Each pawl of a pull starter must stay folded until it is driven out, whichever way up the engine is held. This spring holds it.

- Pivot pin: 6.6 mm across at the foot, standing on a flat deck. The pawl's underside is 2.8 mm above the deck.
- Fixed stop: a rib 1.6 mm high, its end 7.6 mm from the pin's axis.
- Pawl: 5 g, centre of mass 7 mm from the pin. The spring presses on the outer face of its arm, about 10 mm out, and folds it anticlockwise seen from above.
- Swing: 43 degrees against the spring.
- Torque: at least 1.5 N mm folded, and at most 6 N mm swung out, because a light friction drive does the work.
- Greasy, dusty surroundings.
- 400,000 a year.

Only 2.8 mm is free under the pawl, so a flat torsion spring round the pin fits best. With 0.4 mm wire and 3.5 turns at 0.65 mm pitch it is 2.7 mm high. Its 7.6 mm inside diameter clears the pin as the coil tightens.

The wire is stainless 301, which needs no plating. Stiffness is E I / L, about 2.5 N mm per radian. With 50 degrees of preload it gives 2.2 N mm on the folded pawl, some six times the moment of the pawl's weight. Swung out it reaches 4.1 N mm, at about 660 MPa.

The lower leg, 9 mm long, lies against the rib. The upper leg runs out under the pawl and turns up into a 4 mm finger, which stands against the arm and overlaps it by about 3.5 mm. The coil is left-handed, so the pawl's outward swing winds it tighter.

The program draws the spring as fitted on the folded pawl, with its legs parallel and the preload in it. It must be wound with the upper leg 50 degrees further anticlockwise, seen from above: free, it has 3.36 turns and is 7.9 mm inside. Wound to the drawn shape, it would not hold the folded pawl.

The part in CadQuery (millimetres):

```python
"""Pawl spring, as fitted on the folded pawl; free, its upper leg stands 50 degrees further anticlockwise, seen from above."""

import cadquery as cq

WIRE_D = 0.4
COIL_R = 4
COIL_TURNS = 3.5
COIL_PITCH = 0.65
FIXED_LEG = 9
MOVING_LEG = 9.5
FINGER_H = 4
FINGER_R = 1


def pawl_spring_path():
    """Fixed leg, left-hand coil, and the leg whose finger stands behind the pawl."""
    coil = cq.Wire.makeHelix(
        COIL_PITCH, COIL_PITCH * COIL_TURNS, COIL_R, lefthand=True
    ).Edges()[0]
    start, end = coil.startPoint(), coil.endPoint()
    leg_end = end + cq.Vector(0, MOVING_LEG, 0)
    bend_end = leg_end + cq.Vector(0, FINGER_R, FINGER_R)
    tip = bend_end + cq.Vector(0, 0, FINGER_H - FINGER_R)
    return cq.Wire.assembleEdges(
        [
            cq.Edge.makeLine(start + cq.Vector(0, FIXED_LEG, 0), start),
            coil,
            cq.Edge.makeLine(end, leg_end),
            cq.Edge.makeTangentArc(leg_end, cq.Vector(0, 1, 0), bend_end),
            cq.Edge.makeLine(bend_end, tip),
        ]
    )


path = pawl_spring_path()
result = (
    cq.Workplane("XZ", origin=(COIL_R, FIXED_LEG, 0))
    .circle(WIRE_D / 2)
    .sweep(path, transition="transformed")
)
```
